- Carries a bought worm and a belt pulley in the drive of a positioner's axis.
- Datum: the middle of the worm's thread, Z toward the pulley.
- Worm: bore 10 mm, body from Z = -17 to +30, with a cross hole for a 3 mm spring pin at Z = 23.5. The hub is 14 mm across.
- Two ball bearings, 10 x 26 x 8 mm, with their outer faces at Z = ±38. A 0.2 mm shim beside the rear one takes up end float.
- Pulley: bore 8 mm, from Z = 43.65 to 63.85, with two set screws at Z = 60.1, 90 degrees apart.
- Thrust up to 1 kN either way when the axis stalls on its stop; torque up to 1.4 N m.
- Runs in grease, -35 to +65 °C.
- 4,000 a year.

A kilonewton of thrust should not go through a cross pin, so I trap the worm. Behind it the shaft has a 14 mm collar from Z = -29.8 to -17; ahead of it the front bearing's inner ring closes the stack. Thrust then passes face to face into one bearing or the other, at about 15 MPa on the collar. The pin carries torque only: 1.4 N m across a 10 mm shaft is 140 N at each side.

The shaft is C45, turned from both ends, with the 10 mm seats ground for the bearings and the worm. Past the front bearing it drops to 9.8 mm, so the bearing slides on freely until its seat.

A shoulder at Z = 43.65 places the pulley and so the belt's line. The 8 mm end has a flat 0.5 mm deep and 15 mm long for one of the set screws. The shoulder at -29.8 leaves exactly the shim's 0.2 mm.

CAD program (CadQuery, mm):

```python
"""Worm shaft."""

import cadquery as cq

WORM_L, WORM_NECK, WORM_END = 34, 14, 64  # thread; the worm's hub and the shaft's collar; the shaft's end
WORM_PIN = 3
WORM_PIN_AT = 23.5
JOURNAL = 10
JOURNAL_W = 8
SHIM = 0.2
PULLEY_BORE, FLAT, FLAT_L = 8, 0.5, 15
CARRIER_L = 76
SLIDE = 0.03
BALL_FIT = 0.006
PULLEY_FLANGE = 1.2
PULLEY_FACE = 10.3
BELT_AT = 50
PULLEY_SEAT = BELT_AT - PULLEY_FACE / 2 - PULLEY_FLANGE  # the shoulder under the worm's pulley


def turned(section):
    """A round piece from its half section (r, z)."""
    return cq.Workplane("XZ").polyline(section).close().revolve(360, (0, 0, 0), (0, 1, 0))


WORM_SHOULDERS = (JOURNAL_W + SHIM - CARRIER_L / 2, CARRIER_L / 2 - JOURNAL_W)


def worm_shaft_section():
    j, p, n, past = (JOURNAL + BALL_FIT) / 2, (PULLEY_BORE - SLIDE) / 2, WORM_NECK / 2, JOURNAL / 2 - 0.1
    back, end, half = WORM_SHOULDERS[0], CARRIER_L / 2, WORM_L / 2
    return [(0, -end), (j - 0.5, -end), (j, 0.5 - end), (j, back), (n, back), (n, -half), (j, -half), (j, end), (past, end + 0.5), (past, PULLEY_SEAT),
            (p, PULLEY_SEAT), (p, WORM_END - 0.5), (p - 0.5, WORM_END), (0, WORM_END)]


# the worm is shut in between its collar and the bearing, so the pin carries torque only
flat = (
    cq.Workplane("XY", origin=(0, PULLEY_BORE / 2 - FLAT, WORM_END - FLAT_L))
    .box(PULLEY_BORE, 2, FLAT_L, centered=(True, False, False))
)
pin_hole = (
    cq.Workplane("YZ", origin=(0, 0, WORM_PIN_AT))
    .circle(WORM_PIN / 2)
    .extrude(WORM_NECK / 2, both=True)
)
shaft = turned(worm_shaft_section()).cut(flat).cut(pin_hole)

result = shaft
```
